We need the fixed arm that carries one rotor of a six-rotor drone, 50 a year. Distances run outward from the craft's centre.

Two clamps with a 25 mm bore and 10 mm width hold it at 42 and 97 mm. At the tip a rotor mount with a 25.1 mm bore covers it from 410 mm to a stop at 450.5 mm. A 3 mm dowel enters the arm from below at 42 mm and another at 414 mm; together they must set the rotor upright. Both must come out again for repair.

Leads run inside with a plug of 11.5 x 5.2 mm. A glued liner with a 1.5 mm flange and 22.7 mm body guards each end. Keep everything outside a 27 mm radius at the centre.

The rotor lifts 22 N at 480 mm. Its axis may rise 2 mm at most. Every gram counts, and the shop can't cut carbon laminate.

The clamps and the lead space ask for a 25 mm tube. With laminate ruled out, I take aluminium 6061-T6 stock with a 1 mm wall, sawn to 414 mm. It runs from 35 mm to 449 mm, where the liner's flange fills the last 1.5 mm before the stop.

The rise at full thrust is 22 x 383² x 438 / (3 x 70,000 x 5,438) = 1.2 mm, inside the 2 mm allowed. A 2 mm wall would add 77 g for stiffness that nobody asked for.

The dowel holes are 7 and 379 mm from the inner end. Both are drilled in one jig, because any twist between them would tilt the rotor. At 3.05 mm they slide over the dowels, and they pass through both walls, so a drift can knock the dowels out.

Both mouths have a 0.3 mm chamfer inside, which takes off the saw's burr and leads the liners in.

The part in build123d (millimetres):

```python
"""Side arm, along x from its inner end, which lies 35 mm from the craft's centre; the dowels enter from -z."""

from build123d import *

PIN_HOLE = 3.05
ROTOR_R = 480
TUBE_D, TUBE_WALL, TUBE_MOUTH = 25, 1, 0.3
LINER_FLANGE_T = 1.5
CLAMP_RS = (42, 97)
SIDE_ARM_ROOT = 35
SEAT_END = -29.5
MOUNT_PIN_X = -66
TUBE_END = SEAT_END - LINER_FLANGE_T
SIDE_ARM_L = ROTOR_R + TUBE_END - SIDE_ARM_ROOT
SIDE_ARM_HOLES = [(CLAMP_RS[0] - SIDE_ARM_ROOT, PIN_HOLE), (SIDE_ARM_L + MOUNT_PIN_X - TUBE_END, PIN_HOLE)]
diameter = TUBE_D
wall = TUBE_WALL
length = SIDE_ARM_L
cross_holes = SIDE_ARM_HOLES
mouth = TUBE_MOUTH

with BuildPart() as piece:
    with BuildSketch(Plane.YZ):
        Circle(diameter / 2)
        Circle(diameter / 2 - wall, mode=Mode.SUBTRACT)
    extrude(amount=length)
    if mouth:
        chamfer(piece.edges().filter_by(GeomType.CIRCLE).group_by(SortBy.RADIUS)[0], mouth)
    for x, d in cross_holes:
        with Locations((x, 0)):
            Hole(d / 2)

result = piece.part
```
